The paint cup of a spray gun needs an outlet that also carries the cup. Heights are from the underside of the cup's floor.

The cup is stainless sheet, 0.5 mm thick, with a 13.3 mm hole in a floor that is flat to 35 mm across. Below it come a 1 mm washer, a 7 mm lock nut and a 2 mm washer, all round a G1/4 thread. The gun's face is then at 10 mm below, with a G1/4 port threaded 15.5 mm deep.

A full cup may be knocked sideways with 30 N at 60 mm above the floor. Paint should drain with as little left behind as possible, and there must be no crevice where old paint can hide. It sees every kind of thinner. 20,000 a year; the joint to the cup is permanent.

The thin floor is the weak member, so the nipple drops in from above and spreads the knock over a flange 32 mm across, nearly the whole flat. Silver brazing all over the flange's underside leaves no crevice.

The flange is only 0.5 mm thick at its edge and rises to 1.5 mm round the outlet, so little paint is trapped behind it. A funnel narrows from 13 to 8 mm into the bore.

The G1/4 shank ends 23 mm down, which puts 13 mm in the gun's port. At the port's face the knock bends it with 30 × 70 = 2,100 N·mm. The thread's root is 11.3 mm round the 8 mm bore, so that is about 20 MPa.

I use free-cutting brass, turned and threaded from one end, with flange and funnel finished from the other. It stays unplated so that the braze wets it.

The model, in CadQuery:

```python
"""Cup nipple."""

import cadquery as cq

RELIEF = 1.5
G14 = (13.157, 1.337)  # G1/4 to ISO 228, 55 degrees: diameter, pitch


def stud(thread, tip, shoulder):
    """A male thread with its chamfer and relief."""
    d, pitch = thread
    root = d - 1.4 * pitch
    end = shoulder - RELIEF
    return [(root, tip), (d, tip + 0.7 * pitch), (d, end), (root, end), (root, shoulder)]


WALL = 0.5
CUP_NUT_FLATS = 17
NIPPLE_STUD, NIPPLE_BORE, NIPPLE_FLANGE, NIPPLE_TOP = (G14, -23, -0.8), 8, 32, WALL + 1.5
NIPPLE = [
    *stud(*NIPPLE_STUD),
    (G14[0], NIPPLE_STUD[2]),
    (G14[0], WALL),
    (NIPPLE_FLANGE, WALL),
    (NIPPLE_FLANGE, WALL + 0.5),
    (CUP_NUT_FLATS, NIPPLE_TOP),
]
FUNNEL = [(NIPPLE_BORE, NIPPLE_TOP - 2.5), (NIPPLE_BORE + 5, NIPPLE_TOP)]


def turned(outline):
    """A solid turned about Z from (diameter, height) points."""
    points = [(0, outline[0][1]), *[(d / 2, z) for d, z in outline], (0, outline[-1][1])]
    return cq.Workplane("XZ").polyline(points).close().revolve(360, (0, 0), (0, 1))


result = (
    turned(NIPPLE)
    .faces(">Z")
    .workplane(origin=(0, 0, 0))
    .hole(NIPPLE_BORE)
    .cut(turned(FUNNEL))
)
```
